A mitre gear in a robot's wrist must be set to 0.1 mm of backlash when it is assembled. Its shaft runs in a sleeve that can be moved for this and then locked. Distances are from the gears' apex.

- Aluminium fork: bore Ø35 H7 from 21.5 to 58 mm, ending on a ledge of Ø32 inside. Shims of 0.1 to 1 mm, nominally 0.5, go on the ledge.
- Shaft: Ø10, with two 10 × 19 × 5 ball bearings. The gear's hub touches the inner one at 22 mm, with the nominal shim.
- A belt pulls with 210 N at 74.5 mm.
- An M4 set screw in the fork presses on the sleeve at 38 mm.
- The sleeve must slide by hand, without shake.
- One for each of 400 robots a year.

The belt pulls outside both bearings, so they should stand as far apart as the bore allows. A sleeve 35 mm long does that, and still stays inside the bore on the thickest shim. With a bearing at each end the centres are 30 mm apart, and the outer one carries 210 × 50 / 30 = 350 N.

To slide without shake, the outside is ground to 34.99 mm. C45 stands up to the set screw's point, where aluminium would dent and then jam in the bore.

Each bearing seat is 5 mm deep and 19.03 mm wide; the 0.03 mm is for retaining compound, so no press force distorts the thin rings. Between them the bore is 16 mm, which leaves a 1.5 mm shoulder for each outer ring and clears the inner ones. The set screw meets this middle part, 9.5 mm thick and away from both seats.

CAD program (CadQuery, mm):

```python
"""Far bearing sleeve. z = 0 is its end on the shim, 22 mm from the gears' apex with the nominal shim; z rises away from the apex."""

import cadquery as cq

LEAD = 0.5  # lead-in chamfers
EASY = 0.01
BOND = 0.03  # play round an outer ring, for its retaining compound
B6800 = (10, 19, 5)

FAR_SLEEVE_LENGTH = 35
FAR_SLEEVE_D = 35
BORE_D = 16
SEAT_D = B6800[1] + BOND
SEAT_DEPTH = B6800[2]

result = (
    cq.Workplane("XY")
    .circle((FAR_SLEEVE_D - EASY) / 2)
    .circle(BORE_D / 2)
    .extrude(FAR_SLEEVE_LENGTH)
    # a bearing seat in each end
    .faces(">Z").workplane(origin=(0, 0, 0)).circle(SEAT_D / 2).cutBlind(-SEAT_DEPTH)
    .faces("<Z").workplane(origin=(0, 0, 0)).circle(SEAT_D / 2).cutBlind(-SEAT_DEPTH)
    # both rims of each end, then the ends of the bore between the seats
    .faces("<Z or >Z").edges().chamfer(LEAD)
    .edges("%CIRCLE").edges(cq.selectors.RadiusNthSelector(0)).chamfer(LEAD)
)
```
